One half of a toy robot's upper arm, split at y 0. The two halves close round a shoulder lug and an elbow peg, both of which must keep moving.

Datum: shoulder centre; elbow straight below.
- Lug: 6 mm thick about y 0, edges 30° and 122° from upright, both toward the body at −x, with a 13 mm disc at the centre and 8 mm trunnions along y to ±8.5. An 8 x 1.5 friction ring on each is squeezed to 1.2.
- The arm spreads from 9° to 45°; the lug stops it at both ends.
- Elbow: 30 ball at z −47; 16 peg up to z −22, with an 18 square flange at z −28.3 to −25.3 and a 16 x 1.5 ring above. It turns all round.
- The forearm needs the room below z −40.
- The other half has 2.75 sockets at x ±8, z −15, and a 0.3 rebate inside its rim.
- Hand load: 7.5 N m.
- No screws show; no solvent near the joints.
- 200,000 a year.

Because solvent could lock the joints, the halves are joined by ultrasound. This half carries ridges 0.6 high along its seam that melt into the other's rebate, and two 2.6 pins that locate it.

It is an ABS moulding, domed at the top, 18 mm in radius at its widest and 1.6 in the wall. Every rib runs along the pull, so a plain core forms the inside.

A boss with an 8.3 bore carries the trunnion, and its face squeezes the friction ring against the lug. The dome is slotted for the lug. Behind each end of the slot stands a rib, 3.2 or 2.4 thick, tied to that boss. The lug lands on these and not just on the thin edge of the wall.

Lower down, two ribs hold the peg's flange and a groove squeezes its ring by a fifth. A third rib cups the ball and takes side load off the peg. The shell ends at z −40.

Four imitation rivets stand on the round skin as low domes. Plain heads square to the skin would lean up to about 45° off the pull; their outer flanks would overhang by up to 0.2 and drag in the mould. So each head is the round tip of a pin along the pull, and its outer flank runs down to the skin with 1° of draft.

The part in CadQuery (millimetres):

```python
"""Arm pin shell."""

import math
import cadquery as cq

WALL = 1.6
RIB = 1.2
DRAFT, RIB_DRAFT = 1.0, 0.6
PLAY = 0.15  # a side, in bearings and seats
LEAD = 0.4  # lead-in of pins, sockets and seats
ROOT_R, CORNER_R = 0.5, 0.8  # fillets at the roots of ribs and bosses, and inside the corners between walls
WELD_W, WELD_H = 0.8, 0.6  # the ridge of an ultrasonic seam
LINE_WIDE, LINE_DEEP = 0.6, 0.35  # panel lines
RIVET_D, RIVET_HIGH = 4.0, 0.5  # imitation rivets
DOWEL_D, DOWEL_IN = 2.6, 3.0  # pins that locate the shells on each other
UPPER_ARM = 47
SPREAD_LEAST, SPREAD_MOST = 9, 45
BALL_D = 30
BALL_MARK_D = 10
CUP_AT = 9.5
CUP_BACK = 0.5
PEG_D = 16
FLANGE_AT = 18.7
FLANGE_T = 3
FLANGE_W = 18
RING_CORD, SQUEEZED = 1.5, 0.8
RING_SQUEEZED = SQUEEZED * RING_CORD
RING_GROOVE, RING_LIP = 1.8, 1.1
ARM = [(15.9, -43), (17.7, -30), (18.1, -19), (17.2, -9), (15.3, 0), (12.5, 7.4), (7.3, 12.6), (0, 14.5)]
ARM_RIM = -40
ARM_LINE = [(-19, -21), (-12, -22), (-2, -27.5), (9, -24), (14, -15), (19, -14)]
ARM_RIVETS = [(-9.5, -13), (12.3, -12), (-10, -35.5), (12, -35.5)]
ARM_NOTCH = 80  # the shallow band that carries the lug's slot on over the shoulder ends so far from upright
LUG_T = 6
LUG_EDGES = (30, 122)
LUG_DISC_D = 13
TRUNNION_D = 8
ARM_STOPS_T = (3.2, 2.4)
SLOT_ENDS = (SPREAD_MOST - LUG_EDGES[0], SPREAD_LEAST - LUG_EDGES[1])


def tan(angle):
    return math.tan(math.radians(angle))


def polar(radius, angle):
    """A point at that angle from the second axis toward the first."""
    return radius * math.sin(math.radians(angle)), radius * math.cos(math.radians(angle))


def rect(u0, u1, v0, v1):
    (u0, u1), (v0, v1) = sorted((u0, u1)), sorted((v0, v1))
    return [(u0, v0), (u1, v0), (u1, v1), (u0, v1)]


def flipped(points):
    return [(-u, v) for u, v in reversed(points)]


def spaced(points, count):
    """That many points at even steps along a line of points."""
    run = [0]
    for a, b in zip(points, points[1:]):
        run.append(run[-1] + math.dist(a, b))
    return [between(run, points, run[-1] * k / (count - 1)) for k in range(count)]


def between(keys, points, key):
    k = min(max(sum(each <= key for each in keys) - 1, 0), len(keys) - 2)
    return tuple(a + (b - a) * (key - keys[k]) / (keys[k + 1] - keys[k]) for a, b in zip(points[k], points[k + 1]))


def shifted(before, point, after, by):
    """A corner with both of its sides moved to the right by that much."""
    a = cq.Vector(point[0] - before[0], point[1] - before[1]).normalized()
    b = cq.Vector(after[0] - point[0], after[1] - point[1]).normalized()
    reach = by / (1 + a.dot(b))
    return point[0] + (a.y + b.y) * reach, point[1] - (a.x + b.x) * reach


def grown(points, by):
    """A closed outline moved outward."""
    by *= math.copysign(1, sum(a[0] * b[1] - a[1] * b[0] for a, b in zip(points, points[1:] + points[:1])))
    return [shifted(points[k - 1], p, points[(k + 1) % len(points)], by) for k, p in enumerate(points)]


def strip(points, width):
    """The outline of a band along an open line of points."""
    past = lambda a, b: (2 * a[0] - b[0], 2 * a[1] - b[1])
    line = [past(points[0], points[1]), *points, past(points[-1], points[-2])]
    edge = lambda by: [shifted(*line[k:k + 3], by) for k in range(len(points))]
    return edge(width / 2) + edge(-width / 2)[::-1]


def pad(points, start, end, draft):
    """An outline (x, z) drawn at y = start and pushed to end. It narrows by the draft, and widens if that is negative."""
    return (
        cq.Workplane("XZ", origin=(0, start, 0))
        .polyline(points).close()
        .workplane(offset=start - end)
        .polyline(grown(points, -abs(end - start) * tan(draft))).close()
        .loft(ruled=True)
    )


def turned(points):
    """An outline (r, y) revolved about y."""
    return cq.Workplane("XY").polyline(points).close().revolve(360, (0, 0, 0), (0, 1, 0))


def seat(start, end, d):
    """A bore along z in the seam of two shells. Each half has a lead-in at its mouth."""
    half = [(d / 2 - 2 * LEAD, 2), (d / 2 + LEAD, 0), (d / 2 - 2 * LEAD, -2)]
    return (
        cq.Workplane("XY", origin=(0, 0, start))
        .circle(d / 2).extrude(end - start)
        .polyline(half + flipped(half)).close().extrude(end - start)
    )


def rib(x0, x1, z0, z1, start=0.0):
    """A web that runs along the pull from start to the wall."""
    return pad(rect(x0, x1, z0, z1), -start, -45, -RIB_DRAFT)


def inset_line(points, inset, count=121):
    """Points along a smooth rising line (r, z), moved inward by inset."""
    rise = cq.Vector(points[1][0] - points[0][0], points[1][1] - points[0][1])
    line = cq.Edge.makeSpline([cq.Vector(r, z) for r, z in points], tangents=[rise, cq.Vector(-1, 0)])
    fine = [(line.positionAt(k / (count - 1)), line.tangentAt(k / (count - 1))) for k in range(count)]
    return [(p.x - inset * way.y, p.y + inset * way.x) for p, way in fine]


def arm_outline(inset):
    """Half of the arm's section; inset gives the same skin further in."""
    line = [(round(r, 6), z) for r, z in spaced(inset_line(ARM, inset), 14)]
    rise = (line[1][0] - line[0][0], line[1][1] - line[0][1])
    return cq.Workplane("XZ").spline(line, tangents=[rise, (-1, 0)]).lineTo(0, line[0][1]).close()


def arm_form(inset):
    """The front half of the round body about z."""
    return arm_outline(inset).revolve(180, (0, 0, 0), (0, -1, 0))


def sector(radius, first, last):
    return [(0, 0), *(polar(radius, first + (last - first) * k / 4) for k in range(5))]


def rivet_head(skin, x, z):
    """A low dome that stands in its rivet seat: the round tip of a pin along the pull, so that no flank is undercut."""
    sight = cq.Edge.makeLine(cq.Vector(x, -60, z), cq.Vector(x, -1, z)).intersect(skin.val())
    at = min((v.Center() for v in sight.Vertices()), key=lambda p: p.y)
    normal = skin.faces("%REVOLUTION").val().normalAt(at)
    rise, r = LINE_DEEP + RIVET_HIGH, 1.7
    tip_r = r - 0.05
    flat = r - tip_r * tan(45 - DRAFT / 2)
    (u0, v0), (u1, v1) = polar(tip_r, 90 - DRAFT), polar(tip_r, 45 - DRAFT / 2)
    post = (
        cq.Workplane("XY")
        .moveTo(0, 2)
        .lineTo(r + (r + 2) * tan(DRAFT), 2)
        .lineTo(flat + u0, tip_r - r - v0)
        .threePointArc((flat + u1, tip_r - r - v1), (flat, -r))
        .lineTo(0, -r)
        .close()
        .revolve(360, (0, 0, 0), (0, 1, 0))
        .translate(at + normal * (rise - r))
    )
    # the root ends inside the wall
    reach = cq.Workplane(cq.Plane(at - normal * 0.4, normal=normal)).circle(2 * r).extrude(2 * r)
    return post.intersect(reach)


def arm_seams(inset):
    line = inset_line(ARM, inset)
    up_to = lambda top: [between([z for _, z in line], line, ARM_RIM + 1 + (top - ARM_RIM - 1) * k / 6) for k in range(7)]
    return [up_to(1), flipped(up_to(-11))]


dowels, skin = [(8, -15), (-8, -15)], arm_form(LINE_DEEP)

# a hollow post from beside the lug to the wall
start = LUG_T / 2 + RING_SQUEEZED
taper = (45 - start) * tan(RIB_DRAFT)
post_r, bore_r = TRUNNION_D / 2 + 1.8, TRUNNION_D / 2 + PLAY
bearing = turned([
    (bore_r + PLAY, -start),
    (post_r, -start),
    (post_r + taper, -45),
    (bore_r + 0.02 - taper, -45),
    (bore_r + 0.02, -start - PLAY),
])

# ribs on both faces of the ball's flange; the peg turns, and the far rib squeezes a friction ring
top, half = -UPPER_ARM + FLANGE_AT + FLANGE_T, FLANGE_W / 2 + PLAY
near, far = -UPPER_ARM + FLANGE_AT - 0.2, top + 0.2
peg_bore = seat(-UPPER_ARM, far + 5, PEG_D + 2 * PLAY)
groove = seat(top - 1, top + RING_GROOVE, PEG_D + 2 * RING_SQUEEZED)
lip = rib(-half - 1.4, half + 1.4, far + 0.5, top + RING_GROOVE + RING_LIP)
near_rib = rib(-60, 60, near, near - RIB).cut(peg_bore)
far_rib = rib(-60, 60, far, far + RIB).union(lip).cut(peg_bore).cut(groove)

# a cup round the ball that takes side loads off the peg
cup = rib(-60, 60, -UPPER_ARM + CUP_AT, -UPPER_ARM + CUP_AT + RIB, CUP_BACK).cut(
    cq.Workplane("XY").sphere(BALL_D / 2 + PLAY).translate((0, 0, -UPPER_ARM))
)

# the room inside the shell, less ribs and bosses that stand on its wall with a fillet
room = arm_form(WALL).cut(bearing).cut(near_rib).cut(far_rib).cut(cup)
for x, z in dowels:
    dowel = turned([(0, 0), (DOWEL_D / 2, 0), (DOWEL_D / 2 + 45 * tan(RIB_DRAFT), -45), (0, -45)])
    room = room.cut(dowel.translate((x, 0, z)))
room = (
    room.faces("%REVOLUTION")
    .edges(cq.selectors.BoxSelector((-30, -30, ARM_RIM), (30, -CORNER_R, 30)))
    .fillet(ROOT_R)
)

# a rib behind each end of the slot, tied to the bearing: the lug lands on it with its whole edge
foot = cq.Workplane("XZ").circle(LUG_DISC_D / 2 + 0.3).extrude(LUG_T / 2 + RING_SQUEEZED, both=True)
for angle, thick, way in zip(SLOT_ENDS, ARM_STOPS_T, (1, -1)):
    stop = rib(0, way * thick, TRUNNION_D / 2 + 1, 25).rotate((0, 0, 0), (0, 1, 0), angle)
    room = room.cut(stop.cut(foot))

# panel line, rivet seats and the ball's mark
engraving = (
    cq.Workplane("XZ")
    .polyline(strip(ARM_LINE, LINE_WIDE)).close().extrude(60)
    .pushPoints(ARM_RIVETS).circle(RIVET_D / 2).extrude(60)
    .pushPoints([(0, 0)]).circle((BALL_MARK_D + LINE_WIDE) / 2).circle((BALL_MARK_D - LINE_WIDE) / 2).extrude(60)
    .cut(skin)
)

# its floor runs straight across the seam
arm_notch = (
    cq.Workplane("XZ")
    .polyline(sector(22, SLOT_ENDS[0] - 5, ARM_NOTCH)).close()
    .extrude(LUG_T / 2 - 0.1)
    .cut(arm_outline(0.6).extrude(LUG_T))
)

# the lug's way through the dome; its ends stop the spread
arm_slot = cq.Workplane("XZ").polyline(sector(22, *SLOT_ENDS)).close().extrude(LUG_T / 2 + 0.2, both=True)

arm_end = pad(rect(-30, 30, -60, ARM_RIM), 0, -60, -DRAFT)

arm = arm_form(0).cut(engraving).cut(arm_notch).cut(room).cut(arm_end).cut(arm_slot)

for x, z in ARM_RIVETS:
    arm = arm.union(rivet_head(skin, x, z))

# dowel tips, with a lead-in
length = DOWEL_IN + 1
tip = DOWEL_D / 2 - length * tan(DRAFT)
for x, z in dowels:
    pin = turned([(0, 0), (DOWEL_D / 2, 0), (tip, length - LEAD), (tip - LEAD, length), (0, length)])
    arm = arm.union(pin.translate((x, 0, z)))

# energy directors on the seam, drawn as moulded
for line in arm_seams(WALL - WELD_W / 2 - 0.1):
    arm = arm.union(pad(strip(line, WELD_W), 0, WELD_H, 30))

result = arm
```
